Please design the conductor of a squirrel-cage rotor. The laminated core is 94.3 mm across and 85 mm long, with 28 closed slots twisted 10° end to end. Each slot is 55 mm² and runs from 31.7 to 46.7 mm radius, with round ends of 1.3 and 2.5 mm radius centred at 33 and 44.2 mm.

At full load a bar carries about 100 A and an end ring 225 A. Keep the loss under 40 W.

The stator's end turns surround both ends at 50 mm radius; right beside the core, its wires and slot wedges come in to 48 mm. Beyond the core there is 44 mm free at the front and 75 mm at the rear; the shaft is 32 mm across or less. The enclosed air needs stirring, and the balancer needs somewhere to fix weights. Speed 1,800 rpm. 20,000 a year.

Metal has to fill twisted, closed slots and join them at both ends, so the cage is cast in place, in A356 by gravity in a steel die.

The bars are set by the core, which leaves the rings to keep resistance down. They span 27 to 46.9 mm radius and are 12 mm thick: about 233 mm² after draft, or 0.97 A/mm² against 1.8 in the bars. At the alloy's 39% IACS, cold loss is about 19 W in the bars and 4 W in the rings; hot, about a third more.

Each ring carries seven fins, 11 mm high and 5 mm thick, which stir the air and take crimped balance weights. Seven leave about 28 mm between fins. That is room for risers on the front ring and chills on the rear one, which is fed only through the bars and must freeze first. Rings and fins are drafted to leave the die.

CAD program (CadQuery, mm):

```python
"""Cage. Bars and end rings, cast through the core in one shot.

It lies about z, front end up; z = 0 is the motor's mounting face, 77 mm ahead of the core.
"""

from math import asin, cos, degrees, radians, sin
import cadquery as cq

CAST_RADIUS = 0.8
BLEND = 0.5
CORE_FRONT = -77
CORE_LONG = 85
CORE_REAR = CORE_FRONT - CORE_LONG
BARS = 28
SKEW = 10
BAR_ENDS = ((33, 1.3), (44.2, 2.5))  # centre and radius of each end of the bar's section
RING_R, RING_THICK, FINS, FIN_HIGH, FIN_THICK = (27, 46.9), 12, 7, 11, 5


def polar(r, angle):
    return r * cos(radians(angle)), r * sin(radians(angle))


def rotor_bars():
    (x0, r0), (x1, r1) = BAR_ENDS
    lean = 90 + degrees(asin((r1 - r0) / (x1 - x0)))
    (u0, v0), (u1, v1) = polar(r0, lean), polar(r1, lean)
    bar = (
        cq.Workplane("XY", origin=(0, 0, CORE_REAR))
        .moveTo(x0 + u0, v0)
        .lineTo(x1 + u1, v1)
        .threePointArc((x1 + r1, 0), (x1 + u1, -v1))
        .lineTo(x0 + u0, -v0)
        .threePointArc((x0 - r0, 0), (x0 + u0, v0))
        .close()
        .twistExtrude(CORE_LONG, SKEW)
    )
    return (
        cq.Workplane("XY")
        .polarArray(0, 0, 360, BARS)
        .eachpoint(lambda loc: bar.val().moved(loc))
    )


def end_rings():
    """Both rings, with their stirring fins. Balance weights are crimped on the fins."""
    inner, outer = RING_R
    middle = (inner + outer) / 2
    ring = (
        cq.Workplane("XZ")
        .polyline([(inner, 0), (outer, 0), (outer - 0.4, RING_THICK), (inner + 0.5, RING_THICK)])
        .close()
        .revolve(360, (0, 0, 0), (0, 1, 0))
        .faces(">Z")
        .edges()
        .fillet(CAST_RADIUS)
    )
    fins = (
        cq.Workplane("XY", origin=(0, 0, RING_THICK))
        .polarArray(middle, 0, 360, FINS)
        .slot2D(outer - inner - 4, FIN_THICK)
        .extrude(FIN_HIGH, taper=2)
    )
    # the feet of the fins, without the ring's own round edges
    end = (
        ring.union(fins)
        .edges()
        .filter(lambda e: abs(e.Center().z - RING_THICK) < 0.01 and e.Length() < outer - inner)
        .fillet(BLEND)
    )
    front = end.translate((0, 0, CORE_FRONT))
    rear = end.rotate((0, 0, 0), (1, 0, 0), 180).translate((0, 0, CORE_REAR))
    return front, rear


front, rear = end_rings()
result = front.union(rotor_bars()).union(rear)
```
